Please design the front plate that holds a push-button circuit breaker in a slotted aluminium rail.

Datum: centre of the plate's front, flush with the rail's. The rail's lips end at y ±18.25 and are 1.45 mm thick. The groove behind them reaches y ±20.25 and depth 3.3; outside y ±18.35 it goes on to 4.7. Further back, the rail is clear within y ±17.35 to depth 20, then within y ±15.

Along the row you have 21 mm. The left neighbour leaves 2.5 mm free behind its 1.6 mm face. The right one slips a 2 mm strip under your edge, from depth 1.6 to 2.8 and within y ±16.25. In the grooves, the left one's tongues reach 1.1 mm into your place, and the right one leaves 1.3 mm of its own free for yours.

The breaker's M11 collar sits at the centre, with a flat 4.7 mm below it. Its case, 13 x 22, bears on the panel from behind; a nut 17.5 across clamps from the front, and the collar suits a 1.6 mm panel. A thumb may push with 100 N. Mains behind, so self-extinguishing. 20,000 a year.

A thumb's 100 N at mid-height, between supports about 36 mm apart, gives 890 N·mm. A flat 1.6 mm face, cut by the collar's hole, would see over 200 MPa. A skirt 7.5 mm deep with 1.2 mm walls brings that to about 20 MPa, which PC-ABS V0 carries.

The skirt stands 2.5 mm in from each edge to leave room for the neighbour's strip, and its inside just clears the 13 mm case. It is drafted 0.5 degrees for moulding.

The face is 20.8 mm wide, 0.2 under its place. Tongues 39.9 mm high ride in the grooves, and a ridge on each drops into the deeper outer channel, so a sideways pull reaches both walls of the rail. A 2 mm lap on the left closes the seam under the neighbour's face.

The D-shaped hole has 0.2 mm of play round the collar, and its flat lets the breaker in only one way up. As the nut is tightened, the skirt stops the case within a degree; the flat alone would let it turn about 4.

CAD program (CadQuery, mm):

```python
"""Breaker plate."""

import cadquery as cq

HEIGHT = 43.5
OPENING = 36.5
WALL = 1.5
BEAD, RIDGE_T, RIDGE_H = 1, 1.3, 1.4  # a ridge on each tongue hooks behind a bead of its groove, so the modules tie the walls together
BREAKER_W = 21
SKIN, PLAY, SLIDE, GAP, SEAM, DRAFT = 1.6, 0.2, 0.3, 0.2, 0.4, 0.5
RIB, ROOT_R, SKIRT_H = 1.2, 0.4, 7.5
LAP, LAP_ROOM, STAGGER, TONGUE_LEAD = 2, 2.5, 1.2, 0.6  # how neighbours lock into each other
PLATE_T, FACE_H, TONGUE_H = 2 * SKIN, OPENING - 2 * SLIDE, HEIGHT - 2 * (WALL + SLIDE)
POCKET_H, BEAD_GAP = FACE_H - 2 * SKIN, TONGUE_H - 2 * (RIDGE_T + SLIDE + BEAD)
LAP_H, BACK_H = POCKET_H - PLAY, BEAD_GAP - 2 * SLIDE
COLLAR_D = 11
COLLAR_FLAT = 0.8


def level(z):
    return cq.Workplane("XY", origin=(0, 0, z))


def rounded_rect(width, height, radius):
    return cq.Sketch().rect(width, height).vertices().fillet(radius)


def tongues(width):
    # Ride in the grooves, hook behind their beads and reach under the right-hand neighbour's face
    strips = (
        level(-SKIN)
        .center(STAGGER, 0)
        .rarray(1, (TONGUE_H + POCKET_H) / 2, 1, 2)
        .rect(width - GAP, (TONGUE_H - POCKET_H) / 2)
        .extrude(-SKIN - RIDGE_H)
        .edges("|Z")
        .fillet(TONGUE_LEAD)
    )
    channel = (
        level(-PLATE_T - RIDGE_H)
        .box(2 * width, TONGUE_H - 2 * RIDGE_T, 2 * RIDGE_H)
        .edges("|X")
        .fillet(ROOT_R)
    )
    return strips.cut(channel)


def lap(width, root=RIB):
    # Reaches under the left-hand neighbour's face and shuts the seam
    return cq.Workplane("XY", origin=(-(width - GAP) / 2 - LAP, 0, -SKIN - RIB)).box(
        LAP + root, LAP_H, RIB, centered=(False, True, False)
    )


def face_plate(width):
    """A module's face, between the lips."""
    return (
        level(-SKIN)
        .box(width - GAP, FACE_H, SKIN, centered=(True, True, False))
        .faces(">Z")
        .edges()
        .chamfer(SEAM)
    )


def ribbed_plate(width):
    # A face on tongues; the skirt behind it carries a thumb's push to the grooves
    skirt_w = width - GAP - 2 * LAP_ROOM
    skirt = (
        level(-SKIN)
        .placeSketch(rounded_rect(skirt_w, BACK_H, RIB))
        .extrude(-SKIRT_H, taper=DRAFT)
    )
    hollow = (
        level(-SKIN - SKIRT_H)
        .placeSketch(rounded_rect(skirt_w - 2 * RIB, BACK_H - 2 * RIB, 2 * ROOT_R))
        .extrude(SKIRT_H, taper=DRAFT)
        .faces(">Z")
        .edges()
        .fillet(ROOT_R)
    )
    return face_plate(width).union(tongues(width)).union(skirt).cut(hollow)


def collar_section(grow=0):
    # The breaker's M11 x 1 collar; its flat sets which way up it goes in
    radius = COLLAR_D / 2 + grow
    flat_y = COLLAR_FLAT - radius
    flat_x = (radius**2 - flat_y**2) ** 0.5
    return (
        cq.Workplane("XY")
        .moveTo(-flat_x, flat_y)
        .threePointArc((0, radius), (flat_x, flat_y))
        .close()
    )


plate = (
    ribbed_plate(BREAKER_W)
    .union(lap(BREAKER_W))
    .cut(collar_section(PLAY).extrude(-SKIN))
)

result = plate
```
